Under the lowest point of a drone's HDPE spray tank, this piece gives the outlet cap something to screw on to. The tank's wall there is flat, at least 64 mm across and 3 mm thick, with a 34 mm hole. The cap has a 40 mm internal thread of 3 mm pitch that begins 5 mm from its gasket seat and ends 18 mm from it; its gasket is 2 mm thick, with a 28 mm bore. A suction strainer 22 mm across must pass through with the cap. The liquid stands about 0.2 m above, so pressure is only 2 kPa, but pesticide must not drip, and the cap is opened by hand for every rinse. Plan for 200 a year.

The joint to the tank must not leak for years, so I make the neck of HDPE too and spin-weld it. At 200 a year a turned part is cheaper than a mould, and a round part suits the weld anyway.

A 33.9 mm spigot, 3 mm long, centres it in the hole, and a 3 mm ledge outside that bears on the wall. The neck stands 22 mm high, so the cap's mouth stays clear of the tank.

The 28 mm bore lets the strainer through with 3 mm all round and leaves 6 mm of wall under the 40 mm thread's crest.

The cap is closed by hand, so the sealing face is narrow: a land 1 mm wide, about 110 mm² in all, which sinks into the gasket with little force. Inside the land the rim slopes at 45° down to the bore.

CAD program (build123d, mm):

```python
"""Outlet neck, drawn upside down: z = 0 lies on the tank's outer face, and +z points down, away from the tank."""

from build123d import *

TANK_WALL = 3
OUTLET_D, OUTLET_H, OUTLET_BORE = 40, 22, 28
NECK_LEDGE = 3
NECK_LAND = 1


def outline(plane, *corners):
    with BuildSketch(plane) as sketch:
        Polygon(*corners, align=None)
    return sketch.sketch


def half_section(*corners):
    """Corners as (radius, height)."""
    return outline(Plane.XZ, *corners)


thread = OUTLET_D
bore = OUTLET_BORE
height = OUTLET_H

outside, spigot = thread / 2, thread / 2 - NECK_LEDGE - 0.05
land = outside - 1.5 - NECK_LAND
with BuildPart() as neck:
    revolve(half_section((bore / 2, -TANK_WALL), (spigot, -TANK_WALL), (spigot, 0), (outside, 0), (outside, height - 1.5), (outside - 1.5, height), (land, height), (bore / 2, height + bore / 2 - land)), Axis.Z)

result = neck.part
```
